This is the soft skin over the palm of a life-size artificial right hand that visitors touch; five are needed a year. Take y = 0 at the wrist, with the fingers toward -y, the thumb toward -x and the back of the hand on z = 0. The rigid frame inside is 67 mm wide and 49 deep at the wrist, where it spans x = -35 to 32 and z = 6 to 56, and 89 × 43 at y = -52, from x = -37 and z = 1. Its outline runs on toward 92 × 30 at y = -86, but it stops short of the fingers' curve, by 12 mm on the back and 23 on the palm side; from there the skin's edge is free, and the closing fingers push it aside. A 2 mm flange of that wrist section ends at y = 0, and the skin must hold on to it. The fingers leave along a curve from y = -98 at the thumb's side, through -99, to -83 at the other. The thumb's root joint is at (-25, -29, 31); at rest it points 43° outward and 48° up, and it swings 60°: from there 12° back and 48° toward the fingers. Its next joint is 58 mm on and bends in step with it, up to 65°; at rest it stands at 6°. A separate thumb sleeve, about 25 × 26 mm, begins 6 mm past that joint and must join without a step.

The skin has to follow a thumb that swings 60° at its root and bends 65° at the next joint, and feel soft, so it is silicone with a 1 mm wall. It is moulded 0.2 mm a side under the frame's size, which keeps it smooth but doesn't hold it on: 0.4 mm on 67 is a stretch of 0.6%, and silicone of about 1 MPa then presses on the 2 mm flange with some 0.1 N all round, less than a light tug. So its edge is bonded to the flange, all round and over the full 2 mm, with silicone adhesive on a primer for nylon. To get at the frame, this bond is cut with a blade, and made anew afterwards. A hem 2.5 mm wide and 0.6 high stiffens the edge at the wrist, where it is pulled on.

The ball of the thumb is lofted along the thumb's first segment and blended into the palm with a 12 mm radius, so the swing is spread over a broad area and not left to one corner. The skin still folds between thumb and palm: on the pad side, the 48° toward the fingers bring its part at the next joint from some 40 mm to about 2 from the palm. At the next joint there is no room to spread the bend: 59° more of it, some 14 mm from the pin, shorten the skin by 14 mm on the pad side, and it folds there. The cover ends on the thumb sleeve's cuff in a half lap with 0.6 mm of wall, bonded flush. A thumb moulded in one piece with it would lock the core inside.

Five a year don't pay for a metal mould. It is cast in a printed one, with two wedges for the undercut below the thumb and a loose thumb core. A shallow fold crosses the palm.

The model, in FreeCAD:

```python
"""Palm cover."""

import math

import FreeCAD as App
import Part
from FreeCAD import Vector

FAR = 120  # reach of a cutter that goes through everything
MERGE = 1  # a feature reaches so far into the one that carries it
SIDE_FULLNESS = 2.4  # of every lofted section: 2 is an ellipse
PARTING = 32  # height of the block from which the fold is made; the cut at the fingers is 12 higher
FLUTE_AT, FLUTE_WIDTH = -0.6, 0.2  # as parts of the half width
SKIN = 1  # wall of the soft covers
PALM = [(-106, -37.5, 57.5, 5, 31.5, 10, 10, 0), (-86, -37.5, 56.5, 0, 32, 9, 9, 0), (-68, -37.5, 55.5, 0, 36.5, 6, 9, 0), (-52, -38, 53, 0, 45, 4, 4.7, 0),
        (-32, -39, 47, 1, 51, 3.2, 3.2, 0), (-16, -38.5, 40.5, 3, 54, 2.8, 2.8, 0), (0, -36, 33, 5.5, 56.5, 2.6, 2.6, 0)]
THENAR = [(-14, -6, 6, -6, 6, 2.2, 2.2, 0), (-6, -10, 15, -18, 16, 2.2, 2.2, 0), (6, -14, 20, -23, 30, 2.2, 2.2, 0), (20, -16, 19, -21, 39, 2, 2.2, 0),
          (33, -15.5, 16.5, -18, 35, 2, 2.2, 0), (45, -14.5, 14.8, -16, 24, 2.1, 2.3, 0), (54, -13.8, 13.9, -14.4, 17.2, 2.3, 2.4, 0), (61, -12.9, 12.9, -12.9, 14.3, 2.4, 2.4, 0)]
THENAR_BLEND = 12
HEM, FOLD = (2.5, 0.6), (1.2, 0.4)  # width and height of the bead round the cuff, and of the fold across the palm
FOLD_LINE = [(-7, -84), (12, -78), (32, -72), (54, -68.5)]  # in plan
FINGER_ROOTS = [(-50, -97), (-24, -98.5), (0, -99), (20, -95), (41, -87.5), (66, -80)]  # the cover's edge, in plan
PALM_SEAM = [(0, 31), (-100, 18)]  # y and z of the seam between the frame's two halves; the fold's block starts at the second z
THUMB = {"root": (-25, -29, 31), "turns": (-42.5, 48, -120), "length": 58, "size": (25.5, 26),
         "range": 60, "pose": 0.2, "crank": (6.3, 7, 4.2, 77)}
WAIST = 0.6
SLEEVE_START = 6
THENAR_STEP = 2
CUFF_END, LAP_WALL = 12, 0.6  # a cuff runs straight so far past its joint; the thumb's is bonded flush into the palm cover, each with that wall
POCKET_DEPTH = 4


def running(lengths):
    """The running total of the lengths, from 0."""
    run = [0]
    for length in lengths:
        run.append(run[-1] + length)
    return run


def span(run, s):
    """The index of the last value in run that is not beyond s."""
    return sum(1 for r in run if r <= s) - 1


def contour(row, mid=None, count=24):
    """The closed outline of a row, square to y; it is widest at the height mid."""
    y, x0, x1, z0, z1, above, below, flute = row
    mid, fine = (z0 + z1) / 2 if mid is None else mid, []
    for k in range(481):
        across, up = math.sin(k * math.pi / 240), -math.cos(k * math.pi / 240)
        u = math.copysign(round(abs(across), 12) ** (2 / (above if up > 0 else below)), across)
        z = mid + (z1 - mid if up > 0 else z0 - mid) * round(abs(up), 12) ** (2 / SIDE_FULLNESS)
        dent = flute * math.exp(-(((u - FLUTE_AT) / FLUTE_WIDTH) ** 2)) * min(max(3 * up, 0), 1)
        fine.append(Vector((x0 + x1) / 2 + (x1 - x0) / 2 * u, y, z - dent))
    run = running([(b - a).Length for a, b in zip(fine, fine[1:])])
    points = []
    for k in range(count):
        s = run[-1] * ((k + count // 12) % count) / count
        i = span(run, s)
        points.append(fine[i] + (fine[i + 1] - fine[i]) * ((s - run[i]) / (run[i + 1] - run[i])))
    curve = Part.BSplineCurve()
    curve.interpolate(Points=points, PeriodicFlag=True, Parameters=[float(k) for k in range(count + 1)])
    return Part.Wire([curve.toShape()])


def even(rows, step):
    """Rows at even steps, on curves that pass through the given ones and never overshoot them."""
    gaps = [math.hypot(b[0] - a[0], max(abs(v - u) for u, v in zip(a[1:5], b[1:5]))) for a, b in zip(rows, rows[1:])]
    rates = [[(v - u) / h for u, v in zip(a, b)] for a, b, h in zip(rows, rows[1:], gaps)]
    slopes = [rates[0], *([2 * p * q / (p + q) if p * q > 0 else 0 for p, q in zip(a, b)] for a, b in zip(rates, rates[1:])), rates[-1]]
    ends, count, out = running(gaps), round(sum(gaps) / step), []
    for i in range(count + 1):
        s = i * ends[-1] / count
        k = min(span(ends, s), len(gaps) - 1)
        t, h = (s - ends[k]) / gaps[k], gaps[k]
        out.append([(1 + 2 * t) * (1 - t) ** 2 * a + t * (1 - t) ** 2 * h * p + t * t * (3 - 2 * t) * b + t * t * (t - 1) * h * q
                    for a, b, p, q in zip(rows[k], rows[k + 1], slopes[k], slopes[k + 1])])
    return out


def inset(rows, wall, past=(0, 0)):
    """The rows of the room behind a wall; it runs so far past the first and the last row."""
    out = []
    for k, row in enumerate(rows):
        a, b = rows[max(k - 1, 0)], rows[min(k + 1, len(rows) - 1)]
        sides = [row[i] + wall * math.hypot(1, (b[i] - a[i]) / (b[0] - a[0])) * (1 if i % 2 else -1) for i in range(1, 5)]
        out.append((row[0] - past[0] * (k == 0) + past[1] * (k == len(rows) - 1), *sides, *row[5:]))
    return out


def lofted(wires):
    """A smooth solid through the wires."""
    return Part.makeLoft(wires, True, False, False, 8)


def spline(points, z):
    """A curve through points in plan, at the height z."""
    curve = Part.BSplineCurve()
    curve.interpolate([Vector(x, y, z) for x, y in points])
    return curve


def polar(radius, angle):
    """A point of a digit's middle plane, so many degrees from its length toward its pad."""
    return Vector(0, radius * math.cos(math.radians(angle)), radius * math.sin(math.radians(angle)))


def pose():
    """The angle of the thumb's second joint from its stop, with the root at its part of the range."""
    fork, back, crank, pad = THUMB["crank"]
    joint = polar(THUMB["length"], 0)
    link_length = (joint + polar(crank, pad) - polar(fork, -back)).Length
    reach = joint - polar(fork, -back - THUMB["pose"] * THUMB["range"])
    corner = math.acos((link_length ** 2 - reach.Length ** 2 - crank ** 2) / (2 * reach.Length * crank))
    return math.degrees(math.atan2(reach.z, reach.y) + corner) - pad


def segment_at(k):
    """The frame of the thumb's segment k (0 or 1), with its origin on its joint."""
    if k == 0:
        yaw, pitch, roll = THUMB["turns"]
        turn = App.Rotation(Vector(0, 0, 1), 180 + yaw) * App.Rotation(Vector(1, 0, 0), pitch) * App.Rotation(Vector(0, 1, 0), roll)
        return App.Placement(Vector(*THUMB["root"]), turn)
    return segment_at(0) * App.Placement(Vector(0, THUMB["length"], 0), App.Rotation(Vector(1, 0, 0), pose()))


def cuff_row(y, wall=0):
    """The section of the thumb sleeve's straight cuff, or of what lies so far inside it."""
    width, thick = THUMB["size"]
    less = WAIST / 4
    x, z = width / 2 - less - wall, thick / 2 - less / 2 - wall
    return (y, -x, x, -z, z, SIDE_FULLNESS, SIDE_FULLNESS, 0)


def half_lap():
    """The outside of the thumb sleeve's cuff, on which the palm cover ends."""
    return Part.Face(contour(cuff_row(SLEEVE_START, LAP_WALL))).extrude(Vector(0, CUFF_END + MERGE - SLEEVE_START, 0))


def palm(wall=0):
    """The palm cover's outside, or what lies so far inside it; both ends are open."""
    return lofted([contour(row, count=36) for row in even(inset(PALM, wall, (wall, wall)), 8)])


def palm_and_thenar(wall=0):
    """The palm with the ball of the thumb blended into it; that ends on the thumb sleeve's cuff."""
    root, sleeve = segment_at(0).toMatrix(), segment_at(1).toMatrix()
    ball = [contour(row, 0).transformed(root) for row in even(inset(THENAR, wall, (-wall, 0)), THENAR_STEP)]
    cuff = [contour(cuff_row(y, wall)).transformed(sleeve) for y in range(SLEEVE_START, CUFF_END + 1, THENAR_STEP)]
    whole = palm(wall).fuse(lofted(ball + cuff)).Solids[0]
    one, other = [face for face in whole.Faces if isinstance(face.Surface, Part.BSplineSurface)]
    return whole.makeFillet(THENAR_BLEND + wall, [edge for edge in one.Edges if any(edge.isSame(e) for e in other.Edges)])


def beyond_roots():
    """All that lies on the fingers' side of the cover's edge."""
    edge = spline(FINGER_ROOTS, -MERGE)
    (x0, y0), (x1, y1) = FINGER_ROOTS[0], FINGER_ROOTS[-1]
    sides = Part.makePolygon([Vector(x1, y1, -MERGE), Vector(x1, -FAR, -MERGE), Vector(x0, -FAR, -MERGE), Vector(x0, y0, -MERGE)])
    return Part.Face(Part.Wire([edge.toShape(), *sides.Edges])).extrude(Vector(0, 0, PARTING + POCKET_DEPTH * 3))


def cover_outside():
    line = spline(FOLD_LINE, PALM_SEAM[1][1])
    start, along = line.value(line.FirstParameter), line.tangent(line.FirstParameter)[0]
    side = Vector(-along.y, along.x, 0).normalize() * (FOLD[0] / 2)
    pen = Part.Wire([Part.LineSegment(start - side, start + side).toShape()])
    strip = Part.Wire([line.toShape()]).makePipeShell([pen], False, False)
    fold = strip.Faces[0].extrude(Vector(0, 0, PARTING)).common(palm(-FOLD[1]))

    cuff, behind = inset(PALM, -HEM[1])[-1], inset(PALM, -HEM[1])[-2]
    rows = [cuff, [a + (b - a) * HEM[0] / (cuff[0] - behind[0]) for a, b in zip(cuff, behind)]]
    hem = lofted([contour(row, count=36) for row in rows])

    # the palm stops inside the hem, which alone forms the end at the wrist
    wrist = Part.makeBox(2 * FAR, FAR, 2 * FAR, Vector(-FAR, -MERGE, -FAR))
    outside = palm_and_thenar().cut(wrist).fuse(fold).fuse(hem)
    return outside.cut(beyond_roots())


cover = cover_outside()
cover = cover.cut(palm_and_thenar(SKIN))  # at the wrist, the last 2 mm of this face are bonded to the flange
cover = cover.cut(half_lap().transformed(segment_at(1).toMatrix()))

result = cover
Part.show(result)
```
